The lens barrel of our pyrometer screws outward through the front cap to focus. Something on its inner end must stop it before it comes out.

- Datum: a 28 mm shoulder near the barrel's inner end, its edge chamfered to 26 mm. Behind it the barrel has a 6 mm long tail with an M24 x 0.75 outside thread, of which the last 4.5 mm are threaded. The 1.5 mm next to the shoulder are relieved to 22.8 mm.
- With the barrel fully in, the cap's flat inner floor is 12 mm ahead of the shoulder. The barrel passes it through an M28 thread. Travel must end at exactly those 12 mm.
- The case round it has a 55 mm bore. The optical core stands 7.5 mm behind the shoulder.
- The fitter turns the 37 mm barrel against this stop by hand, and it must not work loose.
- It goes on from behind, after the barrel is in the cap and before the cap is on the case.
- Quantity: 600 a year.

The stop has to be larger than the M28 thread that the barrel passes through, yet go on afterwards. A ring screwed onto the tail does this. It is turned from 6061 and anodised black.

It seats on the barrel's shoulder, so its front face lies at the datum and meets the cap's floor after 12 mm, with nothing to adjust. At 34 mm across it overlaps the 28 mm opening by 3 mm all round.

The ring is 6 mm long, as the tail is. It uses all 4.5 mm of the thread and stays 1.5 mm clear of the core.

When the barrel is turned outward against the stop, friction on the ring's face acts in the loosening direction. Tightness alone is a poor guard against that, so the thread is locked with adhesive.

Two 2.5 mm holes in the rear face, 29 mm apart and 3 mm deep, take a pin spanner. They lie midway in the 5 mm wall, with 1.25 mm of metal on either side.

The part in CadQuery (millimetres):

```python
"""Stop ring: z = 0 is its rear face; its front face, at z = 6, lies at the datum."""

import cadquery as cq

TAIL_M = 24
TAIL_L = 6
STOP_RING_D, SPANNER_HOLES, SPANNER_D, SPANNER_DEPTH = 34, [(-14.5, 0), (14.5, 0)], 2.5, 3

ring = (
    cq.Workplane("XY")
    .circle(STOP_RING_D / 2)
    .extrude(TAIL_L)
    .edges("%CIRCLE")
    .chamfer(0.3)
    .faces(">Z")
    .workplane()
    .hole(TAIL_M)
    .faces("<Z")
    .workplane()
    .pushPoints(SPANNER_HOLES)
    .hole(SPANNER_D, SPANNER_DEPTH)
)

result = ring
```
